Each drive wheel of our floor robot hangs on a rocker, and the rocker swings on a 20 mm pin. Please design the lug that holds one end of that pin; two lugs hold each pin.

Take the pin's axis as datum. The top of the 6 mm steel base plate lies 20 mm below it, and we can cut a slot there to suit you. An upright steel plate stands across the front, with its near face 30 mm ahead of the axis. Both can be welded to. A 200 mm tyre turns about an axis 150 mm behind the pin and 40 mm above it.

The lug takes 1.2 kN upward and 0.3 kN fore and aft. The pin is pushed in from the side and must neither turn nor drift, but it has to come out for service. You can reach it from above. We need 1,200 a year.

The load is small: 1,200 N on a 20 x 12 mm bore is 5 MPa. The locking of the pin sets the thickness. I put an M6 set screw down through the top edge, and 12 mm plate leaves 3 mm of steel on each side of it. The top lies 22 mm above the axis, which gives the screw 12 mm of thread above the bore.

S235 welds readily to both neighbours, and a laser cuts the outline. The front edge is straight and upright, 30 mm ahead of the axis, so it lies along the cross plate for its weld. A tab 30 mm long and 5 mm deep locates the foot in the base plate and stays 1 mm short of its underside. The bore has a 0.4 mm lead-in on both faces for the pin. The rear top corner is rounded at 22 mm and stays well clear of the tyre.

The part in CadQuery (millimetres):

```python
"""Pivot lug, drawn about the pin's axis: X runs to the rear, Y up, Z along the pin. Its upright front edge is welded to the cross plate, here called the outrigger."""

import cadquery as cq

BASE_Z = 34
BASE_T = 6
FLOOR_Z = BASE_Z + BASE_T
POST_Y = 185
TAB_L = 30
OUTRIGGER_T = 10
PIVOT_Y = -150
PIVOT_Z = 60
PIN_D = 20
LUG_T = 12
LUG_R = 22
LEAD_IN = 0.4  # chamfer on bores

foot, reach = FLOOR_Z - PIVOT_Z, POST_Y - OUTRIGGER_T / 2 + PIVOT_Y
tab = cq.Workplane("XY", origin=(0, foot, 0)).box(TAB_L, 2 * (BASE_T - 1), LUG_T)
drill = cq.Workplane("XZ", origin=(0, LUG_R, 0)).circle(6 / 2).extrude(LUG_R)

lug = (
    cq.Workplane("XY")
    .polyline([(-reach, foot), (reach, foot), (reach, LUG_R), (-reach, LUG_R)])
    .close()
    .extrude(LUG_T / 2, both=True)
    .edges("|Z and >X and >Y")
    .fillet(LUG_R)
    .union(tab)
    .faces(">Z")
    .workplane(origin=(0, 0, 0))
    .hole(PIN_D)
    .edges(cq.selectors.RadiusNthSelector(0))
    .chamfer(LEAD_IN)
    .cut(drill)
)

result = lug
```
